- Carries one end of a travelling bridge along a waterjet machine; 60 needed a year.
- Datum: middle of the length, top face, outer face.
- End closures: inner faces 5794 mm apart. Supports underneath: centred at -2780, -150 and +2780 mm.
- Two guide seats, 5040 mm long, are welded to the outer face, 68 to 148 and 208 to 248 mm below the top.
- A sheet cap lies on top: eight M6 at 780 mm pitch.
- Cross beams meet the inner face at ±2848 mm: four M10 each, ±22 mm along and 48 and 248 mm down.
- Trays and boxes hang underneath: M8 at -2580, -2290, -1980, -1030, -80, 171, 1111, 1850 and 2560 mm.
- A 5 mm control cable runs inside, entering at both cross beams, 103 mm down, and from below at +1230 mm.
- The screws on top and underneath, and the lower cable entry, lie 50 mm behind the outer face.
- A tank rim lies 115 mm behind the outer face and may bulge 8 mm towards it.
- Load: 3 kN moving; sag at most 0.15 mm. Wet.

Sag decides this beam, not strength. The longest span is 2930 mm, from the post to the right leg. A 100 x 300 x 10 hollow section has about 73 million mm⁴ upright, so 3 kN in mid-span bends it 0.10 mm (FL³/48EI) and stresses it under 5 MPa.

The 300 mm height also takes both guide seats and the cross beam's lower screws at 248 mm. The 100 mm width leaves 15 mm to the tank rim, or 7 mm when the rim bulges fully.

It is stock S235 tube, sawn to 5794 mm. The 10 mm wall is thick enough to tap directly: an M10 screw gets a full diameter of thread, and no nuts are needed inside a closed tube. The threads are made after the side frame is welded, so welding cannot pull them out of place. Three 8 mm holes let the cable in through grommets; one beam of each machine leaves the lower hole unused. The frame is painted after welding.

CAD program (OpenSCAD, mm):

```openscad
// Side beam, drawn where it stands in the machine: the brief's datum lies at (0, -1505, 868), with z up and the inner face towards +y.

$fn = 96;
eps = 0.5;

BOTH = [-1, 1];
SKIN = 2;

FRAME_L = 5800;
TOP = 870;
END = FRAME_L / 2;
BEAM_W = 100;
BEAM_H = 300;
BEAM_WALL = 10;
BEAM_FACE = -1505;
BEAM_TOP = TOP - SKIN;
BEAM_BACK = BEAM_FACE + BEAM_W;
BEAM_Y = BEAM_FACE + BEAM_W / 2;
BEAM_LOW = BEAM_TOP - BEAM_H;
BEAM_END_T = 3;
BEAM_L = FRAME_L - 2 * BEAM_END_T;
CROSS_W = 100;
CROSS_Z = 720;
CROSS_X = END - SKIN - CROSS_W / 2;
CAP_BOLT_D = 6;
CAP_BOLT_X = spread(8, 780);
CROSS_BOLT_D = 10;
LEAD_WAY = 8;
CROSS_WAY_UP = 45;
BEAM_WAY_X = 1230;
CABINET_X = 641;
SERVICE_X = -2435;
HANGER_X = spread(3, 950, -1030);

LIP_BOLT_D = 8;
ALL_LIP_BOLT_X = concat(
    spread(2, 290, SERVICE_X),
    HANGER_X,
    spread(2, 940, CABINET_X),
    [1850, 2560]
);

function spread(count, pitch, middle = 0) =
    [for (k = [0 : count - 1]) middle + (k - (count - 1) / 2) * pitch];

module rounded_rectangle(w, h, r) {
    offset(r = r) square([w - 2 * r, h - 2 * r], center = true);
}

module box_section(w, h, wall) {
    difference() {
        rounded_rectangle(w, h, 2 * wall);
        rounded_rectangle(w - 2 * wall, h - 2 * wall, wall);
    }
}

// A hole through one wall, with its outer face at z = 0
module wall_hole(d) {
    translate([0, 0, -BEAM_WALL - eps])
        cylinder(d = d, h = BEAM_WALL + 2 * eps);
}

module top_hole(x, d) {
    translate([x, BEAM_Y, BEAM_TOP]) wall_hole(d);
}

module low_hole(x, d) {
    translate([x, BEAM_Y, BEAM_LOW]) rotate([180, 0, 0]) wall_hole(d);
}

module back_hole(x, z, d) {
    translate([x, BEAM_BACK, z]) rotate([-90, 0, 0]) wall_hole(d);
}

difference() {
    translate([0, BEAM_Y, BEAM_LOW + BEAM_H / 2])
        rotate([90, 0, 90])
            linear_extrude(height = BEAM_L, center = true)
                box_section(BEAM_W, BEAM_H, BEAM_WALL);

    // Threads for the cap and for all that hangs under the beam
    for (x = CAP_BOLT_X) top_hole(x, CAP_BOLT_D);
    for (x = ALL_LIP_BOLT_X) low_hole(x, LIP_BOLT_D);

    // Threads for the cross beams, and the ways for their leads
    for (s = BOTH) {
        for (a = BOTH, b = BOTH)
            back_hole(s * CROSS_X + a * 22, CROSS_Z + b * 100, CROSS_BOLT_D);
        back_hole(s * CROSS_X, CROSS_Z + CROSS_WAY_UP, LEAD_WAY);
    }
    low_hole(BEAM_WAY_X, LEAD_WAY);
}
```
